- The part is the straight length of a robot's forearm, between a flared elbow end and the first wrist joint. Leads run inside.
- Datum: z 0 is the end face of the flared piece's neck, which is 74 mm outside. A 64.94 mm spigot stands 4 mm out of it, to be joined for good.
- The wrist housing's shoulder is at z 226.7. Its spigot, 64.96 mm across and 8.2 mm long, points back into this part. Six M3 countersunk screws, heads 5.5 mm, enter it radially 2.9 mm from the shoulder, at 30° and every 60°.
- A rubber ring covers those screws: seat 72.6 mm, 6.8 mm wide from the shoulder. The lip on its far edge leans 0.9 mm inward and must be free to bend.
- Bending is 150 N m at the elbow end and 70 N m at the wrist.
- Needed: 5,000 a year, for use among coolant splashes.

Both neighbours want a bore of about 65 mm, and the neck sets 74 mm outside. Drawn 6061-T6 tube of 74 x 5 mm fits: only its ends are turned, each bored 0.5 mm a side to 65 mm, and the middle stays as drawn.

The elbow end gets a 4.5 mm deep counterbore, so the neck's 4 mm spigot doesn't bottom and the faces meet for a laser weld.

The wrist end is turned down to 72.6 mm for the rubber ring. That leaves a 3.8 mm wall, enough to sink the M3 heads. Behind the seat a groove 1 mm wide, down to 68.8 mm, gives the leaning lip its room. The groove is the weakest section, 1.9 mm thick, and sees about 11 MPa at 70 N m. The screw holes are drilled after welding, in one jig with those at the elbow end.

CAD program (build123d, mm):

```python
"""Forearm tube. The end face of the flared piece's neck, z 0 in the brief, lies at z 60 here."""

import math
from types import SimpleNamespace
from build123d import *

FOREARM = 392.2
WRIST_SIDE = 133.3
WRIST_REACH = 99.7
UPPER_SIDE, FORE_SIDE = 138, 7  # the tubes' centre lines beside axis 1
LARGE = SimpleNamespace(
    name="Large", r=57.5, end=-63.3, rim=36, slant=21, blend=7, crown=63, crown_tilt=4, crown_r=7, reliefs=(),
    post_r=49, post_angles=(0, 120, 240), post_tops=(60.5, 55.5, 55.5),
    posts=(10, 40, 40), post_notch=10, rib_angles=(30, 70, 290, 330),
    wall=4, floor=-11, cup_r=43.5, deck=14, deck_t=4.5, hub_r=25, room_from=0, room_r=53,  # casting
    boss_r=40, boss_angles=(50, 125, 235, 315), dowel_angles=(80, 330), boss_reach=1, lead_d=10,
    gear=25, gear_d=110, gear_circle=102, bolts=12, bolt=4, gear_bolt=30, out_circle=75, out_bolts=16, out_bolt=25,
    face=-57, spline_d=85, spline_t=10, flex_d=64, race_d=89, outer_from=-43, brim_t=3, shoulder=-21,
    flange_t=5, nose=-75, tube_d=22, tube_bore=18, press=0.05, tube_bearing=(20, 25, 4),
    stator_d=80, stator_bore=57, stack=(-17, 5), end_turns=3, motor=1.7,
    bearing=(30, 42, 7), bearing_z=9, seat_d=33, seal=(35, 45, 5), shaft_bore=24, shaft_end=27, ring_seat=30,
    star_z=19.5, star_r=19.2, arm_root=6.5, arm_blend=6, friction_t=0.8, clip=(28.6, 1.5), plate_z=24, plate_bore=47.6, spacer=6, board_dowel=(3, 16),
    solenoid=(13, 22, 20), solenoid_angle=180, solenoid_holes=17, solenoid_screw=3, pin_r=33, pin_d=6, guide_d=9,
    spring=(30.4, 38.4, 0.75, 1.4), spring_free=2.8, spring_force=315, preload=(35, 41, 0.4),  # bore, diameter, strip, fitted height
    track_r=(15.5, 21.5), board_r=52.6, notch=(40, 20, 25),  # notch: depth from the axis, width, angle
    plugs=dict(J1=(-3, 33), J2=(43, -12), J3=(-33, 20), J4=(32, -11), J5=(0, -35), J6=(-35, -17.5), J7=(-12, 39)),
    rated=130, peak=150)  # N m: the motor through a gear of 76% efficiency; the controller's limit
SMALL = SimpleNamespace(
    name="Small", r=37.5, end=-46, rim=22.5, slant=23, blend=8, crown=56, crown_tilt=0, crown_r=9,
    reliefs=((180, 2.5, 0.5, 51), (149, 18, 0.4, 38.5)),  # a rib and a panel on the cap's side: angle, width, rise, top
    post_r=30, post_angles=(60, 180, 300), post_tops=(49, 49, 49),
    posts=(40, 40, 40), post_notch=8, rib_angles=(20, 75, 285, 340),
    wall=3, floor=-5.5, cup_r=28.5, deck=10, deck_t=3.5, hub_r=16.5, room_from=19.5, room_r=31,  # casting
    boss_r=29.5, boss_angles=(42, 105, 255, 318), dowel_angles=(87, 273), boss_reach=6, lead_d=8,
    gear=14, gear_d=70, gear_circle=64, bolts=8, bolt=3, gear_bolt=25, out_circle=44, out_bolts=8, out_bolt=16,
    face=-44, spline_d=50, spline_t=6.5, flex_d=35.6, race_d=53, outer_from=-36.5, brim_t=2.5, shoulder=-18,
    flange_t=3, nose=-56.2, tube_d=12, tube_bore=10, press=0.03, tube_bearing=(12, 18, 4),
    stator_d=50, stator_bore=30, stack=(-12.5, 1.5), end_turns=3.5, motor=0.4,
    bearing=(17, 26, 5), bearing_z=6.5, seat_d=18.5, seal=(20, 26, 4), shaft_bore=13, shaft_end=20.5, ring_seat=21,
    star_z=14, star_r=11.5, arm_root=4, arm_blend=3, friction_t=0.5, clip=(16.2, 1), plate_z=18, plate_bore=29, spacer=10, board_dowel=(3, 20),
    solenoid=(11, 16, 18), solenoid_angle=143, solenoid_holes=12.6, solenoid_screw=2, pin_r=22, pin_d=4, guide_d=6,
    spring=(17.4, 22.4, 0.4, 1), spring_free=1.9, spring_force=100, preload=(21, 25.5, 0.2),
    track_r=(10.5, 14.5), board_r=33.7, notch=(24, 20, 0),
    plugs=dict(J1=(-2.5, 21.5), J2=(19.5, 12.5), J3=(-14, -4), J4=(19.5, -12.5), J5=(-5, -19.5), J6=(-21.5, -8)),
    rated=14, peak=28)  # N m: the gear's average torque; the controller's limit
LEAD_IN = 0.5
EDGE = 0.3
BAND_T = 1.3
BAND_LIP = 0.3
BAND_TAPER = 2.2
BAND_TIP = 0.25
WEAR_T = 1
WRIST_LIP, WRIST_LEAN, LIP_GROOVE_R = 0.7, 0.9, 34.4  # how far a wrist's lip is pressed, and leans inward
LIP_LENGTH = 6.5
CLAMP_R = 56.5
WRIST_JOIN = SimpleNamespace(d=65, length=8.2, seat_d=72.6, seat=5.8, edge=0, screw=3, head=5.5, sunk=0.1, angles=range(30, 360, 60))  # heads to ISO 14581
FORE_JOIN = SimpleNamespace(d=91, length=11, seat_d=98, seat=11, edge=EDGE, screw=4, head=8.96, sunk=0.2, angles=[22.5 + 45 * k for k in range(8)])  # heads to ISO 10642
LIP_PLANE, SPIGOT_END = -71, -56.2  # a large and a small module's output
PORT_PLANE, SPIGOT_ROOT = UPPER_SIDE + LIP_PLANE, SPIGOT_END + WRIST_JOIN.length
HOUSINGS = {  # module, kind of port, where its lip, spigot or sleeve starts
    "Large housing": (LARGE, "lip", PORT_PLANE - LIP_LENGTH),
    "Wrist 1 housing": (SMALL, "spigot", 47),
    "Wrist 2 housing": (SMALL, "sleeve", WRIST_SIDE - FORE_SIDE + SPIGOT_END),
    "Wrist 3 housing": (SMALL, "sleeve", WRIST_REACH + SPIGOT_END)}
FORE_R = 37
FORE_BORE = 32
FORE_NECK = 60
WELD_SPIGOT = 4
WELD_STEP = 0.5
BEND_END = 58.5
FORE_LENGTH = FOREARM - BEND_END - HOUSINGS["Wrist 1 housing"][2]
METRIC = {2: (0.4, 2.4, 3.8, 1.5), 2.5: (0.45, 2.9, 4.5, 2), 3: (0.5, 3.4, 5.5, 2.5), 4: (0.7, 4.5, 7, 3), 5: (0.8, 5.5, 8.5, 4), 6: (1, 6.6, 10, 5)}


def tan(angle):
    return math.tan(math.radians(angle))


def radial(r, angles, z):
    """Places on a barrel, their z pointing outward."""
    return [Rot(0, 0, a) * Pos(r, 0, z) * Rot(0, 90, 0) for a in angles]


def outline(corners):
    """A closed outline as steps (x, y, radius of the arc that leads there, + to the left). A corner's third number is its radius, or if negative its chamfer."""
    steps = []
    for before, corner, after in zip(corners[-1:] + corners[:-1], corners, corners[1:] + corners[:1]):
        at, size = Vector(*corner[:2]), corner[2] if len(corner) > 2 else 0
        if not size:
            steps.append((at.X, at.Y, 0))
            continue
        back, on = ((Vector(*p[:2]) - at).normalized() for p in (before, after))
        leg = -size if size < 0 else size / tan(back.get_angle(on) / 2)
        a, b = at + back * leg, at + on * leg
        steps += [(a.X, a.Y, 0), (b.X, b.Y, math.copysign(size, on.cross(back).Z) if size > 0 else 0)]
    return steps


def section(corners, plane=Plane.XZ):
    steps = outline(corners)
    with BuildSketch(plane) as sketch:
        with BuildLine():
            for a, b in zip(steps[-1:] + steps[:-1], steps):
                if b[2]:
                    RadiusArc(a[:2], b[:2], -b[2])
                else:
                    Line(a[:2], b[:2])
        make_face()
    return sketch.sketch


def turned(corners):
    with BuildPart() as body:
        revolve(section(corners), Axis.Z)
    return body.part


def cut(feature, places=(Pos(),)):
    with Locations(*places):
        add(feature, mode=Mode.SUBTRACT)


def countersunk(join):
    r, mouth = METRIC[join.screw][1] / 2, join.head / 2 + join.sunk
    return turned([(0, 1.5), (mouth + 0.02, 1.5), (mouth + 0.02, 0.02), (r, r - mouth), (r, -6), (0, -6)])


def sleeve(join, z):
    """From the root of the flat ring's seat, over its end, to the floor of its bore at z."""
    end = z + join.length
    return [(join.seat_d / 2, end - join.seat), (join.seat_d / 2, end, -join.edge), (join.d / 2, end, -LEAD_IN), (join.d / 2, z)]


def sleeve_holes(join, z, frame=Pos()):
    return [frame * at for at in radial(join.seat_d / 2, join.angles, z + join.length - join.seat / 2)]


LIP_ROOM = SMALL.end - WEAR_T - SPIGOT_ROOT
TAPERED_LIP = [(BAND_T, BAND_LIP - BAND_TAPER), (BAND_TIP, BAND_LIP), (0, BAND_LIP)]
LEANING_LIP = [(BAND_T, -LIP_ROOM), (BAND_TIP - WRIST_LEAN, WRIST_LIP), (-WRIST_LEAN, WRIST_LIP), (0, -LIP_ROOM - LEAD_IN)]
BANDS = {"Large": (2 * CLAMP_R, LARGE.end - WEAR_T - LIP_PLANE + LIP_LENGTH, BAND_T, (TAPERED_LIP, TAPERED_LIP)),
         "Small": (WRIST_JOIN.seat_d, WRIST_JOIN.seat + LIP_ROOM, BAND_T, (None, LEANING_LIP)),
         "Forearm": (FORE_JOIN.seat_d, FORE_JOIN.seat, 2.1, (None, None))}


def weld_socket(r, bore, z, way):
    """A tube's end at z, from its bore to its outside; way is +1 if the tube lies above it."""
    floor = z + way * (WELD_SPIGOT + 0.5)
    return [(bore, floor + way * WELD_STEP), (bore + WELD_STEP, floor), (bore + WELD_STEP, z), (r, z)]


def forearm_tube_profile():
    band, end = FORE_LENGTH - BANDS["Small"][1], sleeve(WRIST_JOIN, FORE_LENGTH - WRIST_JOIN.length)
    return [*weld_socket(FORE_R, FORE_BORE, FORE_NECK, 1), (FORE_R, band, -EDGE), (LIP_GROOVE_R, band), (LIP_GROOVE_R, end[0][1]), *end, (FORE_BORE, end[-1][1] - LEAD_IN)]


with BuildPart() as tube:
    revolve(section(forearm_tube_profile()), Axis.Z)
    cut(countersunk(WRIST_JOIN), sleeve_holes(WRIST_JOIN, FORE_LENGTH - WRIST_JOIN.length))

result = tube.part
```
